Needed: 600 a year, two per boat. Each carries one end of the hinge pin for a bait boat's bottom door, under a flat plastic roof just above the water.

- The roof's underside is the datum. The pin's axis runs parallel to it, 5.65 mm below.
- The pin is 4 mm stainless steel. It stands 8 mm out of the door's end and is loose in the door, so the two parts must also keep it from sliding out.
- The door must not rub on either part, and may move 0.5 mm endways.
- The roof is 5.1 mm thick in two layers and can be reached from above.
- A float's wall limits the room to 17 mm on one side of the axis.
- Load: up to 31 N downward, if all the bait lies over the hinge.
- The door turns through 95 degrees, wet and gritty, and nobody will oil it.

A steel pin that turns wet and unoiled calls for a plastic bearing that does not swell much, so the block is acetal. It is a plain cuboid of 24 x 12 x 16 mm, milled, with no handed features, so one part serves both ends.

The pin's hole is 4.1 mm across and 8 mm deep, 5.65 mm under the top face. It is blind. Set 0.5 mm from the door's end, it leaves the pin 0.5 mm short of the bottom, and the two blocks trap the pin without clips. Over at least 7 mm of pin, 31 N press with 31 / (4 x 7) = 1.1 MPa.

Two tapping screws come down through the roof into 2.3 mm pilots, 11 mm deep and 15 mm apart. They stand on either side of the pin's hole with over 4 mm of acetal between. The half width of 12 mm stays clear of the float's wall.

The part in FreeCAD (millimetres):

```python
"""Hinge block."""

import FreeCAD as App
import Part
from FreeCAD import Vector

DOOR_T = 2
HINGE_D, KNUCKLE_R = 4, 2.15
DOOR_GAP = 1.5  # between the shut door's top face and the roof
HINGE_DROP = KNUCKLE_R + DOOR_T + DOOR_GAP
BLOCK = (24, 12, 16)
BLOCK_SCREW_X = 7.5
HINGE_SEAT = 8
PILOT_D = 2.3
SIDES = (1, -1)


def bore(place, direction, diameter, depth):
    """A drilled hole from place along direction, with the drill's point."""
    radius = diameter / 2
    shank = Part.makeCylinder(radius, depth + 1, place - direction, direction)
    point = Part.makeCone(radius, 0, 0.6 * radius, place + direction * depth, direction)
    return shank.fuse(point)


block = Part.makeBox(*BLOCK, Vector(-BLOCK[0] / 2, 0, -BLOCK[2]))
block = block.cut(bore(Vector(0, 0, -HINGE_DROP), Vector(0, 1, 0), HINGE_D + 0.1, HINGE_SEAT))
for side in SIDES:
    block = block.cut(bore(Vector(side * BLOCK_SCREW_X, BLOCK[1] / 2, 0), Vector(0, 0, -1), PILOT_D, 11))

result = block
Part.show(result)
```
